The rotor of a 300 W drum motor needs its shaft. It turns at 1,385 rpm in oil, with only 0.3 mm of air gap round the core, for 20,000 hours. Datum is the rear face of the rear bearing.

- Bearings, 17 mm bore and 10 mm wide: from 0 to 10 mm and from 176.3 to 186.3 mm, each against a shoulder on its inner side.
- Rotor core, 20 mm bore: from 30.3 to 150.3 mm.
- Pinion: its teeth start at 201.3 mm. It has a plain shank, 10.03 mm across and 15 mm long, pointing back toward the motor.

The gear mesh is centred at 209.3 mm. In a jam the torque rises to about 4.8 N m, which on the pinion's 12.4 mm pitch circle is 780 N, or 830 N with the teeth's push apart. The pinion also pushes along the shaft, either way. 3,000 a year.

C45 bar, turned and then ground on all seats in one holding: with 0.3 mm of air gap, core and bearings must share one axis.

The middle is 20.03 mm, a 0.03 mm press for the core. Both journals are 17.01 mm, 0.01 mm tight, and the steps between them and the middle are the bearings' shoulders.

The pinion's shank goes into a reamed 10 mm hole in the front end, also 0.03 mm tight. The shaft ends at 201.3 mm, so the 15 mm shank stops level with the front bearing's face and does not swell the bearing's seat. The nose around it does swell, so it is relieved to 16.8 mm and the bearing can pass. The hole is 18 mm deep.

The weakest section is at the hole's floor, inside the front bearing. The lever there is 26 mm, so a jam gives 830 × 26 = 21,600 N mm. On the hollow section's 425 mm³ that is about 51 MPa, and C45 carries it easily.

The part in FreeCAD (millimetres):

```python
"""Rotor shaft."""

from math import radians, tan

import FreeCAD as App
import Part
from FreeCAD import Vector

WALL = 5
ROTOR_BEARING = (17, 35, 10)
GEAR_BEARING = (10, 26, 8)
WAVE_H = 1.7
SHANK_FIT = 0.03
BEARING_FIT = 0.01
CASING_L = 188
ROTOR_SEAT = 20
NOSE_D = 16.8
SHANK_D = 10
SHANK_L = 15
CASING_FRONT = 55
CASING_REAR = CASING_FRONT - CASING_L
CASE_FOOT = CASING_FRONT + WALL
GEAR_SHAFTS = CASE_FOOT + 1
INPUT_AT = GEAR_SHAFTS + GEAR_BEARING[2] + 3
ROTOR_NOSE = INPUT_AT - 2
ROTOR_TAIL = CASING_REAR + WAVE_H


def revolved(outline):
    """A round body from its half section: corners are (diameter, z), or (diameter, z, chamfer)."""
    corners = [Vector(d / 2, 0, z) for d, z, *_ in outline]
    points = []
    for i, (d, z, *chamfer) in enumerate(outline):
        corner = corners[i]
        if chamfer:
            for neighbour in (corners[i - 1], corners[(i + 1) % len(corners)]):
                points.append(corner + (neighbour - corner).normalize() * chamfer[0])
        else:
            points.append(corner)
    section = Part.Face(Part.makePolygon(points + [points[0]]))
    return section.revolve(Vector(0, 0, 0), Vector(0, 0, 1), 360)


ROTOR_L, ROTOR_SHOULDER = ROTOR_NOSE - ROTOR_TAIL, CASING_FRONT - ROTOR_BEARING[2] - ROTOR_TAIL
ROTOR_JOURNAL, CORE_SEAT = ROTOR_BEARING[0] + BEARING_FIT, ROTOR_SEAT + SHANK_FIT
ROTOR_SHAFT = [(ROTOR_JOURNAL, 0, 0.8), (ROTOR_JOURNAL, ROTOR_BEARING[2]), (CORE_SEAT, ROTOR_BEARING[2], 0.4),
               (CORE_SEAT, ROTOR_SHOULDER, 0.4), (ROTOR_JOURNAL, ROTOR_SHOULDER), (ROTOR_JOURNAL, ROTOR_SHOULDER + ROTOR_BEARING[2])]
NOSE = [(NOSE_D, ROTOR_SHOULDER + ROTOR_BEARING[2] + 1), (NOSE_D, ROTOR_L, 0.8)]  # relieved: the pinion's shank swells it
SHANK_HOLE = SHANK_L + 3

floor = ROTOR_L - SHANK_HOLE

result = revolved([(0, 0), *ROTOR_SHAFT, *NOSE, (SHANK_D, ROTOR_L, 0.6), (SHANK_D, floor), (0, floor - SHANK_D / 2 * tan(radians(20)))])
Part.show(result)
```
